- Closes a greased worm gearbox, carries its upper output bearing (10 × 19 × 5 mm) and limits the output's turn. Twenty a year.
- Datum: output axis and joint face; x toward the worm.
- Housing outline: x −21 to 49, y −20 to 22. M3 threads at (−17.5, ±7), (36, ±7); 3 mm dowels at (−15.5, −15), (33, 15).
- Front and motor plates screw to its edges, M3, 4 mm above the joint: x = −6, 20, 45 in front; −6, 45 behind.
- In one use the output carries a 5 mm finger at radius 14.5, resting at −x, which must turn 80° each way. In the other, a tail 16 mm wide along +x must turn 15° each way.
- Both pass 9.5 mm or more above the joint. The finger's hub, 16 mm across, turns 9 mm above it.
- Loads: with the finger, 645 N across the bearing; with the tail, 690 N on a stop and at the same time about 1,030 N across the bearing.

The bearing must line up with its partner in the housing, so the lid is milled from 6061 plate, and its bearing seat and dowel holes are finished in one set-up. Two 3 mm dowels carry the 645 N. The bearing is not midway between them, so the nearer one takes up to 410 N, at 58 MPa in shear. With the tail on a stop, bearing and pin push the lid opposite ways, and a dowel carries less, about 330 N.

It is 8 mm thick, which stays under the moving parts and leaves a 2.8 mm lip above the 5 mm bearing. The seat is 0.2 mm deeper than the bearing, for end play.

Two 5 mm pins end the turn in both uses. They stand at radius 14.5, 65° to each side of +x. The finger then stops after 95° and the tail after 18.6°, so one lid serves both.

Each pin sits 6 mm deep and stands 4 mm proud. Under 690 N the aluminium round it sees about 155 MPa at the edge, below its yield of about 275. The lid screws are countersunk, so nothing strikes their heads. Black anodising finishes it, with the bearing seat and the pin and dowel holes masked, since the film would tighten them by about 0.01 mm.

The model, in build123d:

```python
"""Gearbox lid. z is the output axis; the joint face lies at z = 13, and the worm's axis at z = 0."""

import math
from build123d import *

GLAND = 25
STOP_R = 14.5
STOP_ANGLE = 65
SHORT_DOWEL = (5, 10)
BOX_X = (-21, 49)
BOX_Y = (-20, 22)
BOX_HALF = 21
BOX_ROOM = 13
GEAR_BEARING = (10, 12.9, 19, 5)
LIP_STEP = 3
SHAFT_PLAY = 0.2
CLUTCH_D = 12
LID_DOWELS, LID_DOWEL = [(-15.5, -15), (33, 15)], (3, 10)
LID_SCREWS = [(x, y) for x in (-17.5, 36) for y in (-7, 7)]
FACE_SCREWS = [(x, z) for x in (-6, 45) for z in (-17, 17)]
FRONT_SCREWS = FACE_SCREWS + [(20, z) for z in (-17, 17)]
PITCH = {2: 0.4, 3: 0.5, 4: 0.7, 5: 0.8, 6: 1, 8: 1.25, CLUTCH_D: 1, GLAND: 1.5}
TIGHT = 0.02
SNUG = 0.008
CLEAR = {2: 2.4, 3: 3.4, 4: 4.5, 5: 5.5, 6: 6.6, 8: 9}
DOWN = (Align.CENTER, Align.CENTER, Align.MAX)
X, Y, Z = Vector(1, 0, 0), Vector(0, 1, 0), Vector(0, 0, 1)


def at(origin, z=Z, x=None):
    """A place, by its origin and its z and x directions."""
    return Location(Plane(origin, x_dir=x, z_dir=z))


def on(points, z=0, frame=Location(), under=False):
    """Places on the plane z of a frame, facing up, or down from its underside."""
    return [frame * at((p[0], p[1], z), -Z if under else Z, X) for p in points]


def polar(r, degrees):
    return r * math.cos(math.radians(degrees)), r * math.sin(math.radians(degrees))


def drill(places, d, depth):
    with Locations(*places):
        Cylinder(d / 2, depth, align=DOWN, mode=Mode.SUBTRACT)


def tap(places, d, depth):
    """Blind tapped holes; the core hole runs on for the tap's lead."""
    drill(places, d, depth)
    drill(places, d - PITCH[d], depth + 2 * PITCH[d])


def countersink(places, d, depth):
    """For ISO 10642 screws."""
    drill(places, CLEAR[d], depth)
    with Locations(*places):
        Cone(d / 2, 1.12 * d, 0.62 * d, align=DOWN, mode=Mode.SUBTRACT)


def block(x, y, z, mode=Mode.ADD):
    """A box between two values of each of x, y and z."""
    with Locations(tuple(sum(v) / 2 for v in (x, y, z))):
        Box(*(abs(v[1] - v[0]) for v in (x, y, z)), mode=mode)


def front_places(points, out=0):
    return [at((x, BOX_Y[0] - out, z), -Y, X) for x, z in points]


def rear_places(points, out=0):
    return [at((x, BOX_Y[1] + out, z), Y, X) for x, z in points]


def bearing_seat(place, size=GEAR_BEARING, spare=0):
    """With a lead-in, and a lip behind the outer ring."""
    drill([place], size[2] - SNUG, size[3] + spare)
    drill([place], size[2] - LIP_STEP, BOX_HALF - BOX_ROOM)
    with Locations(place):
        Cone(size[2] / 2, size[2] / 2 + 0.3, 0.3, align=DOWN, mode=Mode.SUBTRACT)


STOP_PINS = [polar(STOP_R, s * STOP_ANGLE) for s in (-1, 1)]

with BuildPart() as lid:
    block(BOX_X, BOX_Y, (BOX_ROOM, BOX_HALF))
    bearing_seat(at((0, 0, BOX_ROOM), -Z), spare=SHAFT_PLAY)
    drill(on(LID_DOWELS, BOX_ROOM, under=True), LID_DOWEL[0], LID_DOWEL[1] / 2 + 1)
    drill(on(STOP_PINS, BOX_HALF), SHORT_DOWEL[0] - TIGHT, BOX_HALF - BOX_ROOM)
    countersink(on(LID_SCREWS, BOX_HALF), 3, BOX_HALF - BOX_ROOM)
    tap(front_places(FRONT_SCREWS[1::2]) + rear_places(FACE_SCREWS[1::2]), 3, 7)

result = lid.part
```
